We need a block of buoyancy under the deck of a small underwater vehicle, behind its round electronics housing. It should lift at least 0.4 kg in fresh water, down to 305 m (3.1 MPa).

Datum: the housing's axis at the deck's underside; distances aft, sideways and down.

- The housing has a radius of 72. On each side, cable plugs 18 across point out of it at 45° aft, ending 97 from the axis.
- A 4.5 mm cable crosses behind the block on the right, from 64 right, 114 aft to 26 right, 138 aft.
- The tether runs 66 to the left.
- Another cable passes underneath, about 120 down.
- An accessory's plug, 18 across, must drop straight through at 100 aft.

The block is glued to the deck. Over it the deck has a 54 mm hole for the accessory's plug, at 100 aft, and is open beyond 40 to each side, where the foam of a removable float fills it. Build rate: 200 a year.

Closed-cell PVC block of 250 kg/m³ gives lift without a pressure vessel. It is rated for 300 m, so the last 5 m have to be tested.

I rout one upright outline, 106 mm deep, which stays above the cable underneath. The front is hollowed to a radius of 73.5, 1.5 mm clear of the housing. The front corners are cut at 45° and lie about 9 mm from the plugs. The sides stand 56 mm from the centre, inside the tether. The rear corners slope along the crossing cable.

A 20 mm hole lets the 18 mm plug through.

What remains is about 6,080 mm² × 106 mm = 0.64 litre, which lifts 0.64 × 0.75 = 0.48 kg. The flat top is the glue face, but only where there is deck above it: about 2,700 mm². That is ample for a block of 0.16 kg, which its lift presses against the deck. The rest stays free of glue, or the removable float would stick to it.

CAD program (CadQuery, mm):

```python
"""Belly float. Foam block under the deck, between the housing and the rear thrusters; z = 0 is its top.

y runs aft and x to the left; the housing's axis stands at x = 0, y = 8.
"""

import cadquery as cq

DECK_Z = 226
FOAM_PLAY = 1.5
BELLY_LOW, BELLY_CORNERS = 120, [(35, 69), (56, 90), (56, 120), (23, 143)]
BELLY_CORNER_R = 8
MAST_WAY_Y = 108
BELLY_WAY_D = 20
HULL_Y = 8
HULL_R = 72

block = (
    cq.Workplane("XY")
    .polyline(BELLY_CORNERS + [(-x, y) for x, y in BELLY_CORNERS[::-1]])
    .close()
    .extrude(-(DECK_Z - BELLY_LOW))
    .edges("|Z")
    .edges("not <Y")
    .fillet(BELLY_CORNER_R)
)

result = (
    block.faces(">Z")
    .workplane(origin=(0, 0, 0))
    .moveTo(0, HULL_Y)
    .circle(HULL_R + FOAM_PLAY)
    .cutThruAll()
    .moveTo(0, MAST_WAY_Y)
    .circle(BELLY_WAY_D / 2)
    .cutThruAll()
)
```
